The protective earth of a 200 V motor enters through one pin in its power receptacle. Heights are from the receptacle's seat: the pin is held in a plastic floor from 0 to 2.5 mm, inside a shroud whose rim is at 9 mm. Three phase pins beside it, at a pitch of 4 mm, end at 7.1 mm, and the earth must connect before them and part after them. At least 2.5 mm of surface has to stay free between neighbouring pins. Below the floor a lead is soldered on. The pin must not shift when the cable plug is pushed or pulled; 30,000 a year are needed.

Making first and breaking last is a matter of length. The tip stands 8.6 mm above the seat, 1.5 mm beyond the phases and still 0.4 mm below the rim, where it is protected.

The pin is 1.2 mm thick, which leaves 2.8 mm to a like neighbour. It is headed from brass wire: brass conducts, solders and upsets well, and heading makes no chips. The one feature that needs forming is a collar of 1.9 mm, 0.5 mm thick. It takes up about 1.25 mm of wire, roughly one diameter, which a header gathers without buckling. With its underside 0.8 mm above the seat, the collar lies wholly in the plastic floor and holds the pin both ways.

The tail reaches 3.8 mm below the collar, 3 mm clear of the floor, for the solder joint. Both ends are chamfered, the upper one more, to find the plug's socket. Gold plating keeps the contact resistance low.

The model, in build123d:

```python
"""Earth contact."""

from build123d import *

POWER_CONTACT = (1.2, 1.9, 3.8, 6.3)  # pin, collar, tail and top
EARTH_CONTACT = (*POWER_CONTACT[:3], POWER_CONTACT[3] + 1.5)  # it makes first and breaks last
COLLAR_T = 0.5


def section(outline):
    """The half section of a turned outline."""
    with BuildSketch(Plane.XZ) as sketch:
        Polygon(*[(d / 2, z) for d, z in outline], align=None)
    return sketch.sketch


def bore(outline):
    """The half section of the room inside a turned outline."""
    return section([(0, outline[0][1]), *outline, (0, outline[-1][1])])


def contact_outline(pin, collar, tail, tip):
    """A pin with a collar, whose underside is at z = 0."""
    return [(pin - 0.3, -tail), (pin, 0.3 - tail), (pin, 0), (collar, 0), (collar, COLLAR_T), (pin, COLLAR_T), (pin, tip - 0.4), (pin - 0.5, tip)]


with BuildPart() as part:
    revolve(bore(contact_outline(*EARTH_CONTACT)), Axis.Z)

result = part.part
```
